This is the iron core of a four-pole generator rotor. It turns in a stator of 360 mm bore and 400 mm length, with 48 slots.

- Air gap: 2 mm.
- Shaft seat: 110.08 mm. A round-ended key, 28 mm wide and 160 mm long, stands 6 mm above the seat, on a pole's centre line.
- Torque is 1,800 N·m at 1,800 rpm. Overspeed is 2,250 rpm.
- Each pole passes at least 0.043 Wb.
- Each pole carries a coil with a section 38 mm wide and 60 mm deep, plus 1 mm of insulation at the pole, above and below. A 20 mm bevel on its outer edge at the yoke clears the next pole's coil. The core must keep the coil's long sides from flying out. Two aluminium wedges between neighbouring coils hook under the pole tips and keep the sides from spreading.
- One 60 × 15 mm steel bar runs lengthwise through each pole to hold the coil's ends. Its inner face is 138 mm from the axis.
- Four 10 mm damper bars a pole lie on a radius of 168 mm, 13 degrees apart. A 10 mm aluminium damper plate on each end of the core joins them and clamps the stack.
- 300 a year.

Stator slots pass each pole face 48 × 30 = 1,440 times a second, and the ripple would heat solid steel. So I stack the core from 0.5 mm sheets of M400-50A, grind the bore and enamel the stack.

The outside is 356 mm, for the 2 mm gap. The poles are 108 mm wide: 0.043 / (0.108 × 0.4) = 1.0 T. The yoke is a 152 mm square. Its corners leave 52 mm of iron outside the bore for half the flux, also about 1.0 T, and its flats seat the coils.

The shoes are 200 mm wide. A coil reaches 93 mm from the pole's middle, so each tip covers it with 7 mm to spare, under which the wedges hook. They take the sideways pull, which the tips alone would not.

The bore is 110 mm, a shrink fit of 0.08 mm. If the key carried all the torque, its flank would see 1,800 / 0.055 / (6 × 132) = 41 MPa. Holes and slots are 0.2 mm larger than their bars, which slide in later. The wide bar is steel, so flux still crosses its slot.

CAD program (CadQuery, mm):

```python
"""Rotor core."""

from math import cos, radians, sin
import cadquery as cq


def row(count, pitch, middle=0):
    return [middle + (k - (count - 1) / 2) * pitch for k in range(count)]


CORE_LENGTH = 400
STATOR_BORE = 360
AIR_GAP = 2
ROTOR_R = STATOR_BORE / 2 - AIR_GAP
POLE_COUNT, POLE_WIDTH, SHOE_WIDTH, SHOE_UNDER, YOKE_HALF = 4, 108, 200, 138, 76
DAMPER_D = 10
DAMPER_R = 168
DAMPER_ANGLES = row(4, 13)
COIL_SUPPORT = (60, 15)  # a bar through each pole carries the coil's two ends: 15 kN each and 230 MPa at 125% speed
SUPPORT_PLAYS = (0.2, 0.6)  # of that bar, in the core and in the damper plates
CORE_SEAT = 110
KEY, KEY_DEPTH = (28, 16, 160), 10  # DIN 6885 A
KEYWAY = (KEY[0] + 0.04, KEY[1] - KEY_DEPTH + 0.4)


def polar(radius, angle):
    return radius * cos(radians(angle)), radius * sin(radians(angle))


DAMPER_SPOTS = [polar(DAMPER_R, 360 * k / POLE_COUNT + a) for k in range(POLE_COUNT) for a in DAMPER_ANGLES]


def keyway(seat, length):
    depth = seat / 2 + KEYWAY[1]
    return cq.Workplane("XY").center(0, depth / 2).rect(KEYWAY[0], depth).extrude(length)


def pole_star(r, pole_width, bore, length, play):
    """Four poles with their shoes round a square yoke."""
    yoke = cq.Workplane("XY").rect(2 * YOKE_HALF, 2 * YOKE_HALF).extrude(length)
    poles_x = cq.Workplane("XY").rect(2 * r, pole_width).extrude(length)
    poles_y = cq.Workplane("XY").rect(pole_width, 2 * r).extrude(length)
    shoes = (
        cq.Workplane("XY")
        .polarArray(SHOE_UNDER + 30, 0, 360, POLE_COUNT)
        .rect(60, SHOE_WIDTH)
        .extrude(length)
    )
    ring = cq.Workplane("XY").circle(r).circle(bore / 2).extrude(length)
    damper_holes = cq.Workplane("XY").pushPoints(DAMPER_SPOTS).circle(DAMPER_D / 2 + 0.1).extrude(length)
    support_slots = (
        cq.Workplane("XY")
        .polarArray(SHOE_UNDER + COIL_SUPPORT[1] / 2, 0, 360, POLE_COUNT)
        .rect(COIL_SUPPORT[1] + play, COIL_SUPPORT[0] + play)
        .extrude(length)
    )
    return (
        yoke.union(poles_x)
        .union(poles_y)
        .union(shoes)
        .intersect(ring)
        .cut(damper_holes)
        .cut(support_slots)
    )


core = pole_star(ROTOR_R, POLE_WIDTH, CORE_SEAT, CORE_LENGTH, SUPPORT_PLAYS[0])
core = core.cut(keyway(CORE_SEAT, CORE_LENGTH))

result = core
```
